At each end of a gantry beam a stop ends the carriage's travel, and this part is the wall that holds its two polyurethane buffers. Take the beam's face at the stop's mid-height as datum. The buffers' axes lie 67 mm out and 29 mm above and below; each buffer is 42 mm across at its base and has an M8 stud 20 mm long, with a nut 6.8 mm high. The wall stands on a steel base plate 15 mm thick, and a rib 10 mm thick backs it at mid-height. The carriage pushes with up to 2.9 kN. A switch bracket passes 60 mm below mid-height. We need 120 a year.

The stud sets the thickness: 20 mm less the nut's 6.8 mm leaves 13.2 mm, and 10 mm plate keeps some thread showing. Each buffer passes on 1.45 kN at 24 mm from the rib's side. Taken by the 75 mm depth of the wall alone, that bends it at 1,450 x 24 x 6 / (75 x 10²) = 28 MPa.

The part is a plain rectangle of S235, 75 x 108 mm, cut by laser, with two 9 mm holes. It starts on top of the base and ends 90 mm from the beam, 2 mm beyond the buffers' rims. Its lower edge lies 54 mm below the middle, so the switch bracket passes with 6 mm to spare. It is welded to base and rib.

The model, in CadQuery:

```python
"""Stop face."""

import cadquery as cq

CLEAR = {4: 4.5, 5: 5.5, 6: 6.6, 8: 9, 10: 11, 12: 13.5, 16: 17.5}
STOP_H = 108
STOP_OUT = 90
STOP_T = 10
STOP_BASE_T = 15
STOP_PITCH = 58
BUFFER_OUT = 67

STOP_BUFFERS = [(-BUFFER_OUT, -STOP_PITCH / 2), (-BUFFER_OUT, STOP_PITCH / 2)]


def make_stop_face():
    return (
        cq.Workplane("YZ")
        .moveTo(-(STOP_OUT + STOP_BASE_T) / 2, 0)
        .rect(STOP_OUT - STOP_BASE_T, STOP_H)
        .pushPoints(STOP_BUFFERS)
        .circle(CLEAR[8] / 2)
        .extrude(STOP_T)
    )


result = make_stop_face()
```
